Design the palm-side grip of a pair of pruning shears. It carries the hooked jaw that holds the stem. All sizes are in mm from the pivot, X to the tip, Y toward the palm, Z to the bolt head.

- The hooked jaw fills Z -3.4 to 0. Its tang presses on this piece at (-51.5, 20.0), on a face rising 13° toward the pivot.
- A rivet at (-26.6, 13.3) holds the tang: 4.6 diameter below Z 0, 5.4 above.
- The bolt's 7.95 shank turns in this piece; a 16 washer bears on it at Z -5.4.
- The other lever's cheek, radius 12.3, Z 3.4 to 5.4, swings 41.5° and must clear.
- A 14 diameter spring ends on the tang at (-25, 7.5); leave it free.
- A 2 mm wire loop, 13.1 between its legs, hinges at (-123.7, 3.2) on inturned ends. It must also stay put when swung back 120°.
- The palm pushes with 300 N at X -110, in rain and sap.
- Yearly need: 100,000.

The rivet fills its hole but the bolt has play, so the piece tips about the rivet. The palm pushes 83.4 mm from it; the tang's push, square to its sloping face, has a lever of only 22.8 mm. The palm's 300 N becomes 300 x 83.4 / 22.8 = 1,100 N where the tang presses on the web, so the piece is a channel that opens toward the jaw's tang. I press it from 2 mm S355 sheet and powder coat it, except in the pivot bore and on both faces of the cheek around it. These stay bare and are greased, because paint would bind the shank and wear away under the washer.

The far wall runs on into a round cheek with an 8 mm reamed bore, which gives the shank 0.05 mm of play. The near wall stops 8.2 mm short of the pivot, or further back, to clear the swinging cheek. The rivet passes a 5.6 mm hole in the near wall and a 4.6 mm hole in the far one, so its shoulder can press on the tang.

Along the grip, which is up to 15 mm wide, the rims curl in to a 3 mm slot, because a bare edge would hurt the hand. The tail narrows to 13 mm and ends in two ears, which fill the space between the loop's legs. Their 2.3 mm holes are countersunk to 4.2 mm to make room for the wire's bends. Two 0.6 mm dimples on the far ear trap a leg in the swung-back position.

The model, in build123d:

```python
"""Upper handle."""

from math import atan2, cos, radians, sin
from build123d import *

CHEEK_R = 12.3
JAW = 3.4
BORE = 8
SPRING_FOOT, SPRING_LEAN = (-26, -5.5), 4.5
SPRING_D, SPRING_WIRE, SPRING_FITTED = 14, 1.1, 13
SPRING_PLACE = Pos(SPRING_FOOT) * Rot(Z=-SPRING_LEAN)
UPPER_RIVET = (-26.6, 13.3)
RIVET_D = 4.6  # the shank swells and fills its holes as it is set
SHOULDER_HOLE = 5.6
SHEET = 2
CHANNEL_PLAY = 1.5
RIM_GAP = 0.1
CURL_R, LIP = 4, 0.3
SLOT_W = 3
SLOT_FLARE = 12
UPPER_SLOT = (-108, -58)
CHEEK_FACE = JAW + SHEET
CHANNEL_W, CHANNEL_R = 2 * CHEEK_FACE + CHANNEL_PLAY, 3.5
UPPER_BACK = [(-130.7, 7.8), (-124, 10.7), (-117, 13.1), (-108, 15), (-93.5, 16.7), (-79.5, 17.9), (-65, 19.5), (-56.5, 21),
              (-47.5, 23.2), (-42, 25.2), (-37.5, 26.2), (-33, 25.4), (-27, 23.9), (-20, 22), (-10, 19.2), (14, 12.5)]
UPPER_CURL = [(-128, -10.5), (-121, -6.3), (-117, -1), (-113.5, 3), (-109, 4.3), (-104, 4.9), (-93, 5.8), (-84, 5.9), (-73, 5.2),
              (-63, 4.8), (-54, 5.3), (-47, 4.7), (-42, 2.5), (-30, -6.5), (-12, -17.5), (16, -23)]
UPPER_RIM = [(-116.5, 3.9), (-100, 2.5), (-65, 3.5), (-37.5, 7.8)]
UPPER_FRONT, UPPER_CHEEK_ARC = [(6.5, 11.2), (-2.3, 16), (-3.8, 17.8)], (185, 370)
UPPER_TAIL = [(-137, 1.4), (-128.6, 0.6)]
HEAD_SECTION = (CHANNEL_W, CHANNEL_R, CHANNEL_PLAY / 2, 0)
TAIL_W, GRIP_W = 13, 15
FRONT_SECTIONS = [(-50, GRIP_W, 4, 0, 0), (-36, *HEAD_SECTION), (15, *HEAD_SECTION)]
UPPER_SECTIONS = [(-132, TAIL_W, 6.3, 0, 1), (-108, TAIL_W, 5.5, 0, 0), (-76, GRIP_W, 7, 0, 0), *FRONT_SECTIONS]
FORM_REACH, LOFT_STEPS = 24, 64  # an uncurled form reaches this far past the pivot before its rim is trimmed
NEAR_WALL_END, WEB_SLIT = -8.2, 1.5  # X at which the upper handle's near wall ends, Z at which a short wall leaves the web
LATCH_AT, LATCH_HOLE, LATCH_SINK, EAR_AT, EAR_R, EAR_ARC = (-123.7, 3.2), 2.3, 4.2, (-123.4, 1.6), 4.4, (215, 350)
LEG_ANGLE = -61.5
PARKED, DIMPLE_R, DIMPLE_H, DIMPLE_AT, DIMPLE_SPREAD = 120, 1.5, 0.6, 4.2, 23  # parked, a leg snaps in between two dimples on the far ear


def polar(radius, angle, centre=(0, 0)):
    return centre[0] + radius * cos(radians(angle)), centre[1] + radius * sin(radians(angle))


def by_spring(across, along):
    """A point measured from the middle of the spring's lower seat."""
    return tuple((SPRING_PLACE * Pos(across, along)).position)[:2]


DIMPLES = [polar(DIMPLE_AT, LEG_ANGLE - PARKED + way * DIMPLE_SPREAD, LATCH_AT) for way in (1, -1)]
NEAR_WALL_CUT = [(-19, -15), (15, -15), (15, 20), (NEAR_WALL_END, 20), (-13.5, 7.2), (-14.6, 6.4), (-19, 6.7)]


def blend(rows, x):
    """The sizes at x, eased from one row to the next."""
    a, b = next((a, b) for a, b in zip(rows, rows[1:]) if x <= b[0])
    t = (x - a[0]) / (b[0] - a[0])
    return [u + (v - u) * t * t * (3 - 2 * t) for u, v in zip(a[1:], b[1:])]


def crossing(curve, start, way):
    """Where a line meets the curve, and the curve's direction there."""
    spot = curve.find_intersection_points(Axis(start, way))[0]
    return spot, curve.tangent_at(spot)


def handle_form(back, sections, side, wall=0, curl=None):
    """A handle's solid form with its domed tail, or with wall its hollow. side: 1 opens upward, -1 downward."""
    crest, slices = Spline(back), []
    top = Spline(curl or [(x, side * FORM_REACH) for x in (-150, 20)])
    with BuildPart() as form:
        for k in range(LOFT_STEPS + 1):
            spot, way = crest @ (k / LOFT_STEPS), crest % (k / LOFT_STEPS)
            width, radius, offset, square = blend(sections, spot.X)
            lean = square * atan2(way.Y, way.X)
            plane = Plane(spot - (0, 0, side * offset), x_dir=(0, 0, -side), z_dir=(cos(lean), sin(lean), 0))
            end, end_way = crossing(top, spot, plane.y_dir)
            low, high = wall / way.dot(plane.z_dir), (end - spot).length - wall / end_way.dot(plane.z_dir)
            with BuildSketch(plane) as profile, Locations((0, (low + high) / 2)):
                corners = Rectangle(width - 2 * wall, high - low).vertices().sort_by(Axis.Y)
                fillet(corners[:2], radius - wall)
                fillet(profile.vertices().sort_by(Axis.Y)[-2:], CURL_R - wall)
            slices.append((plane, profile.sketch))
        loft()
        plane, tail = slices[0]
        half = split(tail, Plane(plane.origin, z_dir=plane.x_dir), mode=Mode.PRIVATE)
        revolve(half.faces(), Axis(plane.origin, plane.y_dir), 180)
    return form.part


def channel(back, sections, side, outline, curl, slot):
    """A handle before it is pierced; without curl, its rims stand straight."""
    with BuildPart() as shell:
        add(handle_form(back, sections, side, 0, curl))
        extrude(outline, CHANNEL_W, both=True, mode=Mode.INTERSECT)
        add(handle_form(back, sections, side, SHEET, curl), mode=Mode.SUBTRACT)
        if curl:
            rear, front = slot
            plan = [(-140, GRIP_W), (rear - SLOT_FLARE, GRIP_W / 2), (rear, SLOT_W / 2), (front, SLOT_W / 2), (front + SLOT_FLARE, GRIP_W / 2), (-30, GRIP_W)]
            with BuildPart(mode=Mode.SUBTRACT):
                with BuildSketch(Plane.XZ):
                    Polygon(*plan[::-1], *((x, -z) for x, z in plan), align=None)
                extrude(amount=2 * FORM_REACH, both=True)
                add(handle_form(back, sections, side, SHEET + LIP), mode=Mode.INTERSECT)
    return shell.part


def upper_outline():
    start, end = UPPER_CHEEK_ARC
    with BuildSketch() as outline:
        with BuildLine():
            ear = CenterArc(EAR_AT, EAR_R, EAR_ARC[0], EAR_ARC[1] - EAR_ARC[0])
            rim = Spline(UPPER_RIM)
            TangentArc(ear @ 0, UPPER_TAIL[-1], tangent=-(ear % 0))
            TangentArc(ear @ 1, rim @ 0, tangent=ear % 1)
            seat = Polyline(rim @ 1, *(by_spring(x, SPRING_FITTED + RIM_GAP) for x in (-SPRING_D / 2, SPRING_D / 2 - SPRING_WIRE / 2)))
            cheek = CenterArc((0, 0), CHEEK_R, start, end - start)
            TangentArc(seat @ 1, cheek @ 0, tangent=seat % 1)
            TangentArc(cheek @ 1, UPPER_FRONT[0], tangent=cheek % 1)
            Polyline(*UPPER_FRONT, (UPPER_FRONT[-1][0], 30), (UPPER_TAIL[0][0], 30), *UPPER_TAIL)
        make_face()
    return outline.sketch


curl = UPPER_CURL
dimples = DIMPLES

with BuildPart() as handle:
    add(channel(UPPER_BACK, UPPER_SECTIONS, -1, upper_outline(), curl, UPPER_SLOT))
    with BuildSketch(Plane.XY.offset(WEB_SLIT)):
        Polygon(*NEAR_WALL_CUT, align=None)
        with Locations(UPPER_RIVET):
            Circle(SHOULDER_HOLE / 2)
    extrude(amount=CHANNEL_W, dir=(0, 0, 1), mode=Mode.SUBTRACT)
    Hole(BORE / 2)
    with Locations(UPPER_RIVET):
        Hole(RIVET_D / 2)
    with Locations(*(Pos(LATCH_AT) * Rot(X=turn) * Pos(Z=TAIL_W / 2) for turn in (0, 180))):
        CounterSinkHole(LATCH_HOLE / 2, LATCH_SINK / 2, TAIL_W / 2, 90)
    for spot in dimples:
        with Locations((*spot, DIMPLE_R - DIMPLE_H - TAIL_W / 2)):
            Sphere(DIMPLE_R)
            with Locations((0, 0, SHEET)):
                Sphere(DIMPLE_R, mode=Mode.SUBTRACT)

result = handle.part
```
